- Four are needed per quadcopter, 800,000 a year.
- Job: close the lamp well in the underside of a hollow arm and let the lamp shine down.
- Datum: the underside of the well's 1.4 mm deck, at the well's middle; x runs outward along the arm.
- Well: an ellipse 40 x 16 mm at the deck, opening downward by 1 degree a side.
- The arm's outer surface, which the lens continues, lies on the centre line 16 mm below the deck at x = -17, 10 mm at x = 5 and 3.5 mm at x = 22. The arm's surface file gives the rest.
- A 1 mm lamp board lies on top of the deck. Deck and board have 2.2 to 2.3 mm holes at x = -10 and x = 11, for 2 x 8 mm tapping screws from above.
- Load: grass and fingertips.
- Outdoors, 0 to 40 °C.

One pair of screws can hold both lamp board and lens, so the lens carries the threads. It is injection moulded in clear polycarbonate, which stands up to grass and knocks.

The body is a 1.4 mm skin that continues the arm's surface, with 0.2 mm of play in the well all round. Two 4.4 mm posts rise from it to the deck's underside. A screw passes 1 mm of board and 1.4 mm of deck, which leaves 5.6 mm in the post. At the thin outboard end there is room for a hole about 6 mm deep. The inboard post is 13 mm tall, and a 6 mm hole would leave about 7 mm of it solid, 4.6 mm thick on a 1.4 mm skin. That would sink, and might leave a bubble in the clear window. So both holes run down to the skin, which closes them, and the inboard one is 13 mm deep. At its foot the post's wall is (4.7 - 1.5) / 2 = 1.6 mm, close to the skin's 1.4 mm, though a faint ring may still show there. The core pin for this hole is slender, eight times as long as it is thick. It is a hardened insert that can be changed, and the gate stays away from it, so that the melt bends it less.

The screw holes are 1.7 mm for a 2 mm screw. Polycarbonate cracks round a tight thread, so they are wider than I would make them in ABS. No screw comes through to the outside.

The part in build123d (millimetres):

```python
"""Arm lens. The clear window in an arm's belly; its posts take the lamp board's screws.

Drawn in place on an arm along x: x = 0 is the quadcopter's middle and z = 0 the seam between its upper and lower shells.
The brief's datum, the middle of the deck's underside, is at (116, 0, -10).
"""

import math
from functools import cache
from itertools import accumulate
from build123d import *

def polar(radius, angle, x=0.0):
    return x + radius * math.cos(math.radians(angle)), radius * math.sin(math.radians(angle))


def tan(angle):
    return math.tan(math.radians(angle))


ROTOR_R = 180
ARM_ANGLES = (45, 135, 225, 315)
WALL = 1.4
POD_R = 21
POD_ANGLES = (108, 76, 40, 0)
OUTLINE = [(38.5, 38.5), (48, 31), (62, 24.5), (80, 20), (100, 16.5), (121, 13.3), (138, 12), (151, 13.3), (162, 16.5),
           *[polar(POD_R, a, ROTOR_R) for a in POD_ANGLES]]
CROWN = [(20.5, 20.5, 17.8, 0, 19, 34), (31, 13, 17.5, 21, 18.5, 36), (52, 8.5, 16.3, 48, 16.9, 33), (76, 7, 14.4, 75, 15, 24),
         (99, 6, 12.4, 99, 13, 12), (121, 5, 10.4, 121, 10.9, 12), (138, 5, 9.8, 138, 10.3, 12), (152, 6.5, 12.2, 152, 12.8, 14),
         (164, 11.5, 13.9, 163, 14.6, 26),
         *[(*polar(17.3, a, ROTOR_R), 14, s, 15, 40) for a, s in zip(POD_ANGLES, (172, 179, 185, 190))]]
KEEL = [(20.5, 20.5, 35, 0, 37, 12), (33, 15, 34, 22, 35.5, 12), (54, 9, 31, 50, 32, 12), (77, 7, 28.8, 76, 29.5, 12),
        (99, 5, 25.5, 99, 26, 12), (121, 4.5, 19.5, 121, 20, 12), (138, 5, 13, 138, 13.5, 12), (152, 8.5, 10.5, 152, 11, 20),
        (164, 13, 10.5, 163, 11, 35),
        *[(*polar(17.5, a, ROTOR_R), 10.5, s, 11, 40) for a, s in zip(POD_ANGLES, (172, 179, 185, 190))]]
PILOT_D = 1.6
BOSS_D = 4.4
LENS_PILOT_D = 1.7  # wider, since polycarbonate cracks round a tight screw
LAMP_S, LAMP_L, LAMP_W, LAMP_DECK = 116, 40, 16, -8.6
LAMP_SCREWS = (106, 127)


def post(x, y, d, tip, root, draft=0.7):
    """A round post, d across at the height tip, that thickens toward the height root."""
    high, base = abs(root - tip), (Align.CENTER, Align.CENTER, Align.MIN)
    with BuildPart(Plane((x, y, tip), x_dir=(0.8, 0.6, 0), z_dir=(0, 0, root - tip))) as boss:
        if draft:
            Cone(d / 2, d / 2 + high * tan(draft), high, align=base)
        else:
            Cylinder(d / 2, high, align=base)
    return boss.part.solid()


def pilot(x, y, mouth, end, d=PILOT_D):
    """A tapping screw's hole from the height mouth to end, drafted about its nominal size."""
    return post(x, y, d - abs(end - mouth) * tan(0.6), end, mouth, 0.6)


def oval(x, length, width, tip, root, draft=2.0):
    """An elliptic post on an arm's centre line."""
    with BuildPart() as boss:
        for grow, z in ((0, tip), (abs(root - tip) * tan(draft), root)):
            with BuildSketch(Plane((x, 0, z))):
                Ellipse(length / 2 + grow, width / 2 + grow)
        loft(ruled=True)
    return boss.part.solid()


def on_arms(shapes):
    return [shape.rotate(Axis.Z, a) for a in ARM_ANGLES for shape in shapes]


def rib(k, rows, wall):
    """Rib k, wall deep under the skin: its points up the flank, and from the crease to the spine."""
    s, w, high, spine_s, spine_high, slope = rows[k]
    before, after = max(k - 1, 0), min(k + 1, len(rows) - 1)
    edge, crease = Vector(OUTLINE[k]), Vector(s, w)
    inward = (crease - edge).normalized()
    oblique = abs(inward.cross((Vector(OUTLINE[after]) - Vector(OUTLINE[before])).normalized()).Z) if before < k < after else 1
    sink = wall * math.hypot(1, (rows[after][4] - rows[before][4]) / (rows[after][3] - rows[before][3]))
    edge, crease, high = edge + inward * wall / oblique, crease + inward * wall * tan(slope / 2 + 8), high - sink
    run, (along, up) = (crease - edge).length, polar(1, slope)
    handle = 0.5 * min(run / along, high / up)
    poles = [(0, 0), (0.55 * high * tan(2), 0.55 * high), (run - handle * along, high - handle * up), (run, high)]
    flank = []
    for t in (0, 0.2, 0.4, 0.6, 0.8, 1):
        a, b = (sum(math.comb(3, i) * t ** i * (1 - t) ** (3 - i) * p[j] for i, p in enumerate(poles)) for j in (0, 1))
        flank.append(edge + inward * a + Vector(0, 0, b))
    spine = Vector(spine_s, 0, spine_high - sink)
    return flank, [flank[-1], (flank[-1] + spine) / 2 + Vector(0, 0, (spine.Z - high) / 4), spine]


@cache
def skin(side, wall=0.0):
    """The body above (1) or below (-1) the seam: the flank and back of half an arm are lofted, mirrored, patterned and knit."""
    ribs = [rib(k, CROWN if side > 0 else KEEL, wall) for k in range(len(OUTLINE))]
    spots = [0, *accumulate(math.dist(a, b) for a, b in zip(OUTLINE, OUTLINE[1:]))]

    def rail(points, square=1.0):
        points = [Vector(p.X, p.Y, side * p.Z) for p in points]
        speeds = (points[1] - points[0]).length / spots[1], (points[-1] - points[-2]).length / (spots[-1] - spots[-2])
        ways = [(way * square + Vector(1 - square, 0)) * v for way, v in zip((Vector(polar(1, -45)), Vector(0, -1)), speeds)]
        return Wire([Edge.make_spline(points, ways, parameters=spots, scale=False)])

    flank = Shell.make_loft([rail([r[0][i] for r in ribs]) for i in range(6)])
    back = Shell.make_loft([rail([r[1][i] for r in ribs], 1 - i / 2) for i in range(3)])
    half_arm = [*flank.faces(), *back.faces()]
    faces = on_arms([*half_arm, *(f.mirror(Plane.XZ) for f in half_arm)])
    seam = Wire([e for f in faces for e in f.edges() if abs((e @ 0.5).Z) < 1e-4])
    return Solid(Shell([*faces, Face(seam)])).fix()


def arm_skin(side, wall=0.0):
    """The same, with an arm along x."""
    return skin(side, wall).rotate(Axis.Z, -ARM_ANGLES[0])


def lens_posts():
    with BuildPart() as posts:
        add([post(s, 0, BOSS_D, LAMP_DECK - WALL, -30) for s in LAMP_SCREWS])
        # Drawn long both ways, so that they have their nominal size at the thread; below, the skin closes them
        add([pilot(s, 0, LAMP_DECK + 8, LAMP_DECK - 15.5, LENS_PILOT_D) for s in LAMP_SCREWS], mode=Mode.SUBTRACT)
    return posts.part


def lens_outside():
    return arm_skin(-1) & oval(LAMP_S, LAMP_L - 0.4, LAMP_W - 0.4, LAMP_DECK - WALL, -32, 1)


def lens_room():
    return arm_skin(-1, WALL) - lens_posts()


with BuildPart() as lens:
    add(lens_outside())
    add(lens_room(), mode=Mode.SUBTRACT)

result = lens.part
```
